We need the removable front of a prosthetic left palm, 50 a year, to cover four servos and take 15 N from a held object. From the wrist's centre, x runs to the fingers, y to the thumb and z out of the palm. The chassis offers two M2 screw seats at (79, −14, 2) and (82, 15, 2), reached from behind, a 4.4 mm hole at (21, −10, 12.5) sloping 24° from z toward the fingers, and, for a flank screw, a 5.5 mm boss that ends at (71, −39, 1.2). The wrist band ends on a plane through x 9 with that same slope, and a separate corner cover fills x below 24, y above 0. Drive rods 1.5 mm thick, with 0.9 mm of side play each way, rise through the palm at y 32.55, 7.45 and −7.45; the little finger's, at y −27.45, stays about 3 mm under the skin. Each rod ends on a 3 mm lever, which swings about its finger's knuckle pin at (106, 30, 5), (109, 10, 4), (104, −10, 2) or (96, −30, 2). The thumb sweeps through the edge between x 24 and 66. It must come off with the thumb in place, and rain and sweat will reach it.

The shell is a curved skin with posts inside and slots through it. At 50 a year I print it in PA12 powder and paint it, with no mould to pay for. The wall is 1.5 mm, but the two lines in the palm are cut 0.7 mm deep and would leave only 0.8 mm of it. One of them crosses the only skin between the thumb's opening and the middle finger's slot, where a bend would then stress it (1.5 / 0.8)² = 3.5 times as much as the full wall. So the wall behind both lines is doubled to 3 mm, which leaves 2.3 mm under them and still clears the rods beneath by 1 mm.

Two 6.5 mm posts stand on the chassis seats and hold M2 inserts, so no screw shows in the palm. The heel has its own post, with a 4 mm peg parallel to the wrist's slope: the shell lifts off along that seam without jamming. A third screw, a 2.2 mm tapping one, holds the flank. The chassis boss for it is drawn solid, and needs a 1.7 mm pilot hole 6 mm deep before assembly.

Each rod gets a slot 4.2 mm wide, which leaves 1.35 mm a side for 0.9 mm of play. Toward the knuckle it widens to 8.4 mm for the lever. The little finger's rod would clear the skin without one. Three of the slots are bevelled from beneath, to lead a rising rod in. Beside the thumb's opening little skin is left round the end of the index slot, so the wall there is doubled to 3 mm. A tongue at the heel reaches under the corner cover and keeps the two skins level, so that cover must come off before the shell.

The model, in CadQuery:

```python
"""Palm shell."""

import math
import cadquery as cq

KNUCKLE = {"index": (106, 30, 5), "middle": (109, 10, 4), "ring": (104, -10, 2), "little": (96, -30, 2)}
PLAY = 0.3
PLATE_T = 3
SLOT = PLATE_T / 2 + PLAY
ROD_T = 1.5
ROD_Y, ROD_SLOT = SLOT + ROD_T / 2, 4.2  # the palm's slot leaves 1.35 a side for 0.9 of side play
DRIVE = {"index": ("short", -11, 1, 1, 1), "middle": ("long", -13, -1, 1, -1), "ring": ("short", -8.5, 1, 1, 1), "little": ("medium", 3.5, 1, -1, 1)}  # rod, shaft's height, side of the lever, way of the shaft, way of the case
WALL = 2
SHELL_WALL = 1.5
PALM_ROWS = [(-6, 28, -22, -5, (16, 15, 16), 3), (14, 32.5, -24.5, -5, (21, 20, 21), 3.2), (28, 37, -25.5, -5, (28, 25, 22), 3.2), (40, 40, -25.5, -5, (30, 24, 21), 3.4), (52, 41.5, -25, -5, (27, 19, 21), 3.6),
             (64, 41.5, -23.5, -5, (23, 18, 23), 4), (76, 41.5, -20.5, -5, (22, 15, 18.5), 4.5), (90, 41.5, -18, -5, (20, 13, 14.5), 4.5), (106, 41.5, -16, -5, (14, 10, 12), 4.5)]
WRIST_SLANT = 24
WRIST_TO = 9
PALM_EDGE = [(-10, -13), (10, -11.5), (26, -9), (56, -3.5), (80, -1), (110, 0)]
THUMB_OPENING = [(23.8, 50), (23.8, -4, 6), (31, -12, 6), (53, -12, 8), (66.5, 4, 8), (66.5, 34, 1), (63, 50)]
CREASES, CREASE = [[(65, 14), (70, 10.2), (79, 7.5)], [(50, -15), (66, -23), (83, -27.5)]], (1.4, 0.7)  # the two lines in the palm; width and depth
SHELL_SCREW, FLANK_Y, SIDE_SEAT = (71, 1.2), 39, 1.6  # this shell's screw on the ulnar seam
PALM_POSTS = [(79, -14, 2), (82, 15, 2)]
HEEL_PEG = (21, -10, 12.5)
HEEL_PEG_D = 4
M2_CLEAR = 2.4
M2_HEAD = 4.6
M2_INSERT = (3, 4.5)
POST_D = 6.5


def block(x0, x1, y0, y1, z0, z1):
    return cq.Workplane("XY", origin=(x0, y0, z0)).box(x1 - x0, y1 - y0, z1 - z0, centered=False)


def outline(*corners):
    """A sketch from corners (u, v) and rounded corners (u, v, r)."""
    points = [c[:2] for c in corners]
    sketch = cq.Sketch().polygon([*points, points[0]])
    for corner in corners:
        if len(corner) == 3:
            u, v, r = corner
            sketch = sketch.reset().vertices(cq.selectors.NearestToPointSelector((u, v, 0))).fillet(r)
    return sketch.reset()


def prism(sketch, plane, start, end):
    return cq.Workplane(plane).workplane(offset=start).placeSketch(sketch).extrude(end - start)


def crown(s, ulnar, front, radial):
    """Blends three heights across a section, from s = -1 to 1."""
    return front + ((radial if s > 0 else ulnar) - front) * math.sin(min(abs(s) / 0.65, 1) * math.pi / 2) ** 2


def section(x, half, back, mid, ulnar, front, radial, n, count=32):
    """A closed superellipse across x, whose front follows three heights."""
    points = []
    for k in range(count):
        t = 2 * math.pi * k / count - math.pi / 2
        r = (abs(math.cos(t)) ** n + abs(math.sin(t)) ** n) ** (-1 / n)
        s, rise = r * math.cos(t), r * math.sin(t)
        top = crown(s, ulnar, front, radial)
        points.append(cq.Vector(x, half * s, mid + rise * (top - mid if rise > 0 else mid - back)))
    return cq.Wire.assembleEdges([cq.Edge.makeSpline(points, periodic=True, parameters=[6 * k for k in range(count + 1)])])


def row_at(rows, x):
    """The sizes at x, on curves that pass through the rows and never overshoot them."""
    table = [(*r[:4], *r[4], r[5]) for r in rows]
    rates = [[(v - u) / (b[0] - a[0]) for u, v in zip(a, b)] for a, b in zip(table, table[1:])]
    slopes = [rates[0], *([2 * p * q / (p + q) if p * q > 0 else 0 for p, q in zip(a, b)] for a, b in zip(rates, rates[1:])), rates[-1]]
    k = max(i for i, r in enumerate(table[:-1]) if r[0] <= x or i == 0)
    h = table[k + 1][0] - table[k][0]
    t = (x - table[k][0]) / h
    return [(1 + 2 * t) * (1 - t) ** 2 * a + t * (1 - t) ** 2 * h * p + t * t * (3 - 2 * t) * b + t * t * (t - 1) * h * q for a, b, p, q in zip(table[k], table[k + 1], slopes[k], slopes[k + 1])]


def body(rows, inset=0, steps=14):
    """A smooth solid through the rows, or the one that lies inset inside it."""
    start, end = rows[0][0], rows[-1][0]
    sizes = [row_at(rows, start + (end - start) * k / steps) for k in range(steps + 1)]
    return cq.Solid.makeLoft([section(x, half - inset, back + inset, mid, u - inset, f - inset, r - inset, n) for x, half, back, mid, u, f, r, n in sizes])


def past_wrist(x):
    """All that lies on the hand's side of the slanted wrist plane through x."""
    return cq.Workplane("XY").box(200, 200, 200, centered=(False, True, True)).rotate((0, 0, 0), (0, 1, 0), WRIST_SLANT).translate((x, 0, 0))


LIFT = cq.Vector(math.sin(math.radians(WRIST_SLANT)), 0, math.cos(math.radians(WRIST_SLANT)))  # the shells come off along the wrist's seam


def palm_front(wall):
    edge = cq.Workplane("XZ").moveTo(*PALM_EDGE[0]).spline(PALM_EDGE[1:], includeCurrent=True).lineTo(110, 40).lineTo(-10, 40).close().extrude(50, both=True)
    return cq.Workplane(obj=body(PALM_ROWS)).cut(body(PALM_ROWS, wall)).intersect(edge).intersect(past_wrist(WRIST_TO + PLAY))


def palm_height(x, y, inset=0):
    """The height of the palm's skin, or of what lies inset under it."""
    _, half, _, mid, ulnar, front, radial, n = row_at(PALM_ROWS, x)
    s = y / (half - inset)
    return mid + (1 - abs(s) ** n) ** (1 / n) * (crown(s, ulnar, front, radial) - inset - mid)


def slot_chamfer(x0, x1, y0, y1, size=0.8):
    """Bevels both edges of a slot from beneath, so that a rising rod is led into it"""
    def trapezium(x):
        z0, z1 = (palm_height(x, y, SHELL_WALL) for y in (y0, y1))
        points = [(x, y0 + 0.2, z0 + size + 0.2), (x, y1 - 0.2, z1 + size + 0.2), (x, y1 + 2 * size, z1 - 2 * size), (x, y0 - 2 * size, z0 - 2 * size)]
        return cq.Wire.makePolygon([cq.Vector(*p) for p in points], close=True)

    return cq.Solid.makeLoft([trapezium(x0 + (x1 - x0) * k / 3) for k in range(4)])


def crease(line):
    """A V groove in the palm's skin, along a curve through these points."""
    (width, depth), path = CREASE, cq.Edge.makeSpline([cq.Vector(*p) for p in line])
    wires = []
    for k in range(9):
        x, y, _ = path.positionAt(k / 8).toTuple()
        z = palm_height(x, y)
        points = [(x, y, z - depth), (x, y + 1.5 * width, z + 2 * depth), (x, y - 1.5 * width, z + 2 * depth)]
        wires.append(cq.Wire.makePolygon([cq.Vector(*p) for p in points], close=True))
    return cq.Solid.makeLoft(wires)


part = palm_front(SHELL_WALL)

# the wall is doubled round the end of the index's slot and behind the two lines in the palm, as far as the slots they run into
doubled = (
    prism(outline((60, 3), (76.5, 3), (76.5, 13), (72, 13), (72, 36.5), (82, 36.5), (82, 50), (60, 50)), "XY", 1, 40)
    .union(prism(outline((47, -18.5), (66, -27), (80.5, -31.5), (80.5, -23), (66, -19), (47, -10)), "XY", 1, 40))
    .intersect(body(PALM_ROWS, WALL / 2))
    .cut(body(PALM_ROWS, 2 * SHELL_WALL))
)
part = part.union(doubled).cut(block(0, 30, 0, 50, -20, 40))

front = [(x - 6, y + s * 8.5, 1.5) for x, y, _ in reversed(list(KNUCKLE.values())) for s in (-1, 1)][2:-1]
part = part.cut(prism(outline((96, -50), (96, -FLANK_Y - 0.4), (88, -FLANK_Y - 0.4, 1), (88, -21.5, 1.5), *front, (front[-1][0], 34), (92, 35.5), (88, 38.5), (88, 50), (120, 50), (120, -50)), "XY", -30, 40))
part = part.cut(prism(outline(*THUMB_OPENING), "XY", -20, 40))

for finger, (x, y, _) in KNUCKLE.items():  # a slot for each rod, wider where the lever's short arm rises
    s, rear = DRIVE[finger][2], x - (15 if finger == "little" else 32)
    near, far = (y + s * (ROD_Y + way * ROD_SLOT / 2) for way in (-1, 1))
    part = part.cut(prism(outline((x, y - s * 2.2), (x - 12, y - s * 2.2, 1), (x - 15, near), (rear - 1, near, 0.9), (rear - 1, far, 0.9), (x - 15, far), (x - 12, y + s * 6.2, 1), (x, y + s * 6.2)), "XY", 0, 40))
    if finger != "little":
        part = part.cut(slot_chamfer(rear, x - 15.5, *sorted((near, far))))

for line in CREASES:
    part = part.cut(crease(line))

x, y, z = HEEL_PEG
supports = (
    prism(outline((y - 3, z), (y + 3, z), (-1, z + 4), (-1, 30), (y - 3, 30)), "YZ", x - 3, x + 2.6)  # the heel stands on the chassis
    .union(cq.Workplane("XY").pushPoints(PALM_POSTS).circle(POST_D / 2).extrude(30))
    .intersect(body(PALM_ROWS, WALL / 2))
)
tongue = block(x - 2.4, x + 2.4, -2, 4, z + 4.5, 30).intersect(body(PALM_ROWS, WALL + 0.2))  # a tongue under the corner cover
peg = cq.Workplane(obj=cq.Solid.makeCylinder(HEEL_PEG_D / 2, 3.5, cq.Vector(*HEEL_PEG) + LIFT, LIFT * -1))
part = part.union(supports).union(tongue).union(peg)

insert_d, insert_depth = M2_INSERT
part = part.cut(cq.Workplane("XY").pushPoints(PALM_POSTS).circle(insert_d / 2).extrude(insert_depth))

# the side screw's seat
seat = cq.Workplane("XZ", origin=(SHELL_SCREW[0], -FLANK_Y, SHELL_SCREW[1]))
part = (
    part.union(seat.circle(5.4 / 2).extrude(SIDE_SEAT))
    .cut(seat.circle(M2_CLEAR / 2).extrude(SIDE_SEAT, combine=False))
    .cut(cq.Workplane("XZ", origin=(SHELL_SCREW[0], -FLANK_Y - SIDE_SEAT, SHELL_SCREW[1])).circle(M2_HEAD / 2).extrude(3))
)

result = part
```
